Two cable conduits, 62 mm thick, cross a robot's elbow in free loops and end on top of the forearm. This part holds their clamps. Datum: the rear of two M10 threads in a flat pad on the forearm, x toward the wrist.

- The second M10 thread is at (125, 25). Both are 18 mm deep. The pad ends about 30 mm beyond the threads.
- Clamp centres: (62, 22) and (218, -32). Each clamp has a foot 110 × 32 mm and 6 mm thick, with two holes for M6 screws 96 mm apart, on a line at 28° to x.
- The first clamp lies over the pad, so there is no access from below.
- Allow 200 N in any direction at each clamp for jerks and snagging.
- Hosed down, and knocked in transport.
- 300 a year.

Everything lies in one plane, so a flat laser-cut plate does the job without a bend. It is S235, 6.35 mm thick and powder-coated.

The thickness comes from the threads. No nut can be reached under the first clamp, so the M6 threads are cut in the plate itself, and 6.35 mm gives them one full diameter. An M6x12 screw through the 6 mm foot then ends just inside the plate and doesn't touch the pad.

The second clamp hangs 109 mm beyond the nearest M10 screw. There 200 N gives 22 N m, and over at least 100 mm of width that is about 33 MPa, so the plate needs no rib.

The outline is a slanted four-sided shape with corners of 18 and 20 mm radius. It follows the two clamp feet and the M10 holes, and has no sharp corner to catch a conduit or a sling.

The part in FreeCAD (millimetres):

```python
"""Conduit bracket. The datum, the rear M10 hole, lies at (300, -190) here; x and y run as in the brief, and z = 0 is the face on the pad."""

import math
import FreeCAD as App
import Part
from FreeCAD import Vector

CLEARANCE = {3: 3.4, 4: 4.5, 5: 5.5, 6: 6.6, 8: 9, 10: 11, 12: 13.5, 16: 17.5, 20: 22, 24: 26}
BRACKET_SCREWS = [(300, -190), (425, -165)]
HOLDERS = [(362, -168), (518, -222)]
HOLDER_TURN = 118
BRACKET_SHEET = 6.35
HOLDER_FEET = [(0, -48), (0, 48)]


def hull(circles):
    """The outline of a band drawn round circles (u, v, radius), which are listed counter-clockwise."""
    leaves = [math.atan2(b[1] - a[1], b[0] - a[0]) - math.acos((a[2] - b[2]) / math.dist(a[:2], b[:2])) for a, b in zip(circles, circles[1:] + circles[:1])]
    rim = lambda c, angle: Vector(c[0] + c[2] * math.cos(angle), c[1] + c[2] * math.sin(angle), 0)
    edges = []
    for k, circle in enumerate(circles):
        wrap = (leaves[k] - leaves[k - 1]) % math.tau
        edges.append(Part.Arc(*(rim(circle, leaves[k - 1] + wrap * f) for f in (0, 0.5, 1))).toShape())
        edges.append(Part.LineSegment(rim(circle, leaves[k]), rim(circles[(k + 1) % len(circles)], leaves[k])).toShape())
    return Part.Face(Part.Wire(edges))


def placed(points, at, turn=0):
    rotation = App.Rotation(Vector(0, 0, 1), turn)
    return [Vector(*at, 0) + rotation.multVec(Vector(*p, 0)) for p in points]


outline = [(566, -197, 18), (405, -138, 18), (298, -192, 20), (472, -248, 18)]
holes = [(CLEARANCE[10], placed(BRACKET_SCREWS, (0, 0)))]
threads = [(6, placed(HOLDER_FEET, at, HOLDER_TURN)) for at in HOLDERS]

piece = hull(outline).extrude(Vector(0, 0, BRACKET_SHEET))
for d, points in holes + threads:
    for point in points:
        piece = piece.cut(Part.makeCylinder(d / 2, BRACKET_SHEET, point))

result = piece
Part.show(result)
```
